We need the shaft of a drone's outrunner motor. It joins the rotating aluminium bell to two bearings, at up to 3,650 rpm outdoors. The bell drives the propeller directly, so the shaft carries no drive torque. It does carry 165 N of upward thrust, and a tilting moment taken as 9 N m in forward flight.

Heights are from the lower bearing's underside. The bearings have 15 mm bores and lie at 0 to 7 and 16 to 23 mm, with a spacer between their inner rings. A washer and an M6 screw from below must clamp both rings and the spacer against the shaft. The bell's 19 H7 bore runs from 29 to 37 mm. The bell is pulled upwards and may reach 80 °C. Above it, the propeller hub centres on the shaft in a 22 mm recess, 3.3 mm deep. Make 800 a year.

I turn it from 303 stainless, which cuts freely and needs no plating outdoors. The journal, bell seat and pilot flange are cut in one chucking, so they run true to each other.

The 14.99 mm journal slides into the bearings and stops 0.3 mm short of the lower ring's face, so the washer clamps the rings and not the shaft. A shoulder sits on the upper ring. The bell seat is 19.07 h7, which gives 0.03 to 0.07 mm of interference. The aluminium grows only about 0.01 mm more than the steel at 80 °C, so the fit stays tight. The flange, 3 mm thick and nearly 22 mm across, lies on top of the bell, takes its upward pull and centres the hub.

An 11 mm hole, 20 mm deep from the top, saves weight. At the upper bearing the hollow section sees 9,000 / 235 = 38 MPa.

The part in CadQuery (millimetres):

```python
"""Motor shaft, upright; the lower bearing's underside, from which the brief counts heights, lies at z = 45."""

import cadquery as cq

PITCH = {3: 0.5, 4: 0.7, 5: 0.8, 6: 1, 8: 1}  # thread size and pitch; M8 is the fine thread
BEARING_ID = 15
BEARING_W = 7
BEARING_ZS = (45, 61)
JOURNAL_SLIDE = 0.01
SPACER_D = 18
SHAFT_SHORT = 0.3
BELL_TOP = 82
SHAFT_SEAT_D = 19
SHAFT_FLANGE_D = 22
SHAFT_FLANGE_T = 3
BELL_PRESS = 0.07  # the shaft's seat, h7 in the bell's H7: it stays tight when hot, under the propeller's tilting moment


def tapped(body, face, size, depth):
    """Cuts a blind thread and the tap drill's run-out below it, in the middle of a face."""
    body = body.faces(face).workplane(origin=(0, 0, 0)).hole(size, depth)
    return body.faces(face).workplane(origin=(0, 0, 0)).hole(size - PITCH[size], depth + 2 * PITCH[size])


BEARING_TOP = BEARING_ZS[1] + BEARING_W
SHAFT_TOP, SHAFT_END, SHAFT_R = BELL_TOP + SHAFT_FLANGE_T, BEARING_ZS[0] + SHAFT_SHORT, (BEARING_ID - JOURNAL_SLIDE) / 2
SHAFT_OUTSIDE = [(SHAFT_R - 0.5, SHAFT_END), (SHAFT_R, SHAFT_END + 0.5), (SHAFT_R, BEARING_TOP), (SPACER_D / 2, BEARING_TOP),
                 ((SHAFT_SEAT_D + BELL_PRESS) / 2, BEARING_TOP + 1.5), ((SHAFT_SEAT_D + BELL_PRESS) / 2, BELL_TOP), (SHAFT_FLANGE_D / 2 - 0.02, BELL_TOP),
                 (SHAFT_FLANGE_D / 2 - 0.02, SHAFT_TOP - 0.5), (SHAFT_FLANGE_D / 2 - 0.5, SHAFT_TOP)]
SHAFT_HOLLOW = (11, 20)
SHAFT_THREAD = 11

shaft = (
    cq.Workplane("XZ")
    .polyline([(0, SHAFT_END)] + SHAFT_OUTSIDE + [(0, SHAFT_TOP)])
    .close()
    .revolve(360, (0, 0, 0), (0, 1, 0))
)
shaft = tapped(shaft, "<Z", 6, SHAFT_THREAD)
shaft = shaft.faces(">Z").workplane(origin=(0, 0, 0)).hole(*SHAFT_HOLLOW)

result = shaft
```
